- Keeps a vertical lock bar in its track at the right front corner of a drawer cabinet.
- Datums: the right wall's inner face, the cabinet's front face, and the mid-height of the drawer stack.
- The bar is 3 mm thick, lies 3 to 20 mm from the wall, and has its back 5.8 mm behind the front. It rises 10 mm.
- Two M3 screws in the bar point backwards, to 8.8 mm behind the front. They are 15.5 mm from the wall and, at mid-stroke, 144 mm above and below mid-height.
- A support leg lies along the wall: inner face 1.5 mm from it, reaching 23 mm behind the front.
- Drawer slides begin 19.7 mm from the wall.
- Free height: 171.5 mm below mid-height and 176 mm above.
- Load: the bar's own sway, and pulls of up to 150 N on a locked drawer. Its slide presses forwards on a tooth of the bar, about 28 mm from the wall. The support in front of the bar meets it no farther than 20 mm from the wall, so the bar twists and its outer edge presses back on this part.
- 2,000 a year; damp vans.

This part has to stop the bar swinging or falling back, and twisting when a locked drawer is pulled. The bar then tips about its inner edge, 20 mm from the wall, and bears on this part where the bend starts, 4.5 mm from the wall, with 150 × 8 / 15.5 = 77 N. That is 2.25 mm from the middle of the welded leg's thickness. Even if only 10 mm of the angle's height carries it, the stress is 77 × 2.25 / (10 × 1.5² / 6) = 46 MPa, and DC01 yields at 140 MPa or more. A plain angle of 1.5 mm DC01 is enough, laser cut with one bend.

Its 15 mm leg is spot welded to the support leg on the wall. The other leg stands behind the bar with 0.3 mm of play. It is 17.5 mm wide, which leaves 0.7 mm to the slides.

Two upright slots take the ends of the bar's screws. They are 3.6 mm wide for a 3 mm screw, so the bar keeps its line after powder coating. Each is 17.6 mm long, which gives the 10 mm stroke 2.3 mm to spare at both ends; the slots guide and do not stop the bar.

The angle is 343 mm long, so it runs behind nearly the whole bar and stays 4.5 mm below the limit above it.

The part in CadQuery (millimetres):

```python
"""Bar guide. Angle on the support leg along the right wall, behind the lock bar.

The origin is the outer corner of the bend, before rounding, at mid-height of the drawer stack:
1.5 mm from the wall and 6.1 mm behind the cabinet's front. +X points to the wall, +Y to the back.
"""

import cadquery as cq

WIDTH = 416
SIDE = WIDTH / 2
SHEET = 1
RAIL = 36  # height of the top and bottom front rails
PAN_FLANGE = RAIL  # spot-weld lap of top and bottom; this part starts level with its edge
LEVELS, PITCH, LOWEST = 5, 72, 39.5
LEVEL_Z = [LOWEST + PITCH * n for n in reversed(range(LEVELS))]
SLIDE_Z = 24
CARRIER_T = 1.5
CARRIER_Z = LEVEL_Z[LEVELS // 2] + SLIDE_Z
CARRIER_L = 2 * (CARRIER_Z - PAN_FLANGE)
THROW = 5
GUIDE_X = SIDE - SHEET - CARRIER_T
GUIDE_W, GUIDE_LEG = 17.5, 15
PEG_SLOT = 3.6
PEG_X, PEG_Z = SIDE - 16.5, [LEVEL_Z[n] + SLIDE_Z - THROW for n in (0, -1)]

guide = (
    cq.Workplane("XY", origin=(0, 0, -CARRIER_L / 2))
    .polyline([
        (-GUIDE_W, 0),
        (0, 0),
        (0, GUIDE_LEG),
        (-CARRIER_T, GUIDE_LEG),
        (-CARRIER_T, CARRIER_T),
        (-GUIDE_W, CARRIER_T),
    ])
    .close()
    .extrude(CARRIER_L)
    .edges(cq.selectors.NearestToPointSelector((0, 0, 0)))
    .fillet(2 * CARRIER_T)
    .edges(cq.selectors.NearestToPointSelector((-CARRIER_T, CARRIER_T, 0)))
    .fillet(CARRIER_T)
)

slots = (
    cq.Workplane("XZ")
    .pushPoints([(PEG_X - GUIDE_X, z + THROW - CARRIER_Z) for z in PEG_Z])
    .slot2D(2 * THROW + 4 + PEG_SLOT, PEG_SLOT, 90)
    .extrude(-CARRIER_T)
)

result = guide.cut(slots)
```
